Cable lugs are clamped to a copper tail 1.9 mm thick, and this is the stud that does it. It stands in an 8.4 mm hole in the tail; heights run from the tail's underside.

Above the tail come a cable lug up to 5 mm thick, a 1.6 mm washer, a 2 mm spring washer and a 6.8 mm M8 nut, tightened to 10 N m. The stud must stay in place with the nut off, and must not turn in the tail. An installer should also be able to hold it from below with a spanner.

Below the tail, an earthed panel lies 22 mm down and must stay 5.5 mm clear of live metal. A moulded wall stands 6.75 mm from the stud's axis on one side. Indoor use. Yearly need: 200,000.

I add up the stack first: 1.9 + 5 + 1.6 + 2 + 6.8 = 17.3 mm. Two turns of M8 thread bring it to 19.8 mm, so the shank is 20 mm long, with a 0.8 mm chamfer to start the nut.

A hexagon head under the tail takes the nut's pull. It is 13 mm across flats and 5.3 mm high, which suits a common spanner and leaves 16.7 mm to the panel. With a flat turned to the moulded wall, it clears by 0.25 mm, so the spanner has to come in aslant from the free side.

A straight knurl next to the head, 8.5 mm in mean diameter, bites into the 8.4 mm hole. It keeps the bolt from turning or dropping out. It is 1.8 mm long, just under the tail's thickness, so it does not hold the lug off the copper.

Cold heading forms the head without chips, and the knurl and thread are rolled. The hardened steel cuts into the copper without flattening its crests.

CAD program (OpenSCAD, mm):

```openscad
// Terminal bolt. Pressed into the tail up to its head, which takes a second spanner. Origin: under the head, on the tail's underside. Drawn upside down: the head points up here, and down in use.

$fn = 96;

STUD_D = 8;
STUD_L = 20;
KNURL_D = 8.5;
KNURL_L = 1.8;
HEX_AF = 13;
HEX_D = 15.2;
HEX_CHAMFER = 1;
BOLT_HEAD_H = 5.3;
BOLT_POINT = 0.8;

eps = 0.01;

// A bolt's head.
module make_hexagon(height) {
    intersection() {
        rotate_extrude()
            polygon([
                [0, 0],
                [HEX_D / 2 - HEX_CHAMFER, 0],
                [HEX_D / 2, HEX_CHAMFER],
                [HEX_D / 2, height - HEX_CHAMFER],
                [HEX_D / 2 - HEX_CHAMFER, height],
                [0, height]
            ]);
        translate([0, 0, -eps])
            cylinder(h = height + 2 * eps, r = HEX_AF / 2 / cos(30), $fn = 6);
    }
}

module bolt() {
    translate([0, 0, -STUD_L]) {
        cylinder(h = BOLT_POINT, r1 = STUD_D / 2 - BOLT_POINT, r2 = STUD_D / 2);
        translate([0, 0, BOLT_POINT])
            cylinder(h = STUD_L - BOLT_POINT, d = STUD_D);
    }
    translate([0, 0, -KNURL_L])
        cylinder(h = KNURL_L + eps, d = KNURL_D);
    make_hexagon(BOLT_HEAD_H);
}

bolt();
```
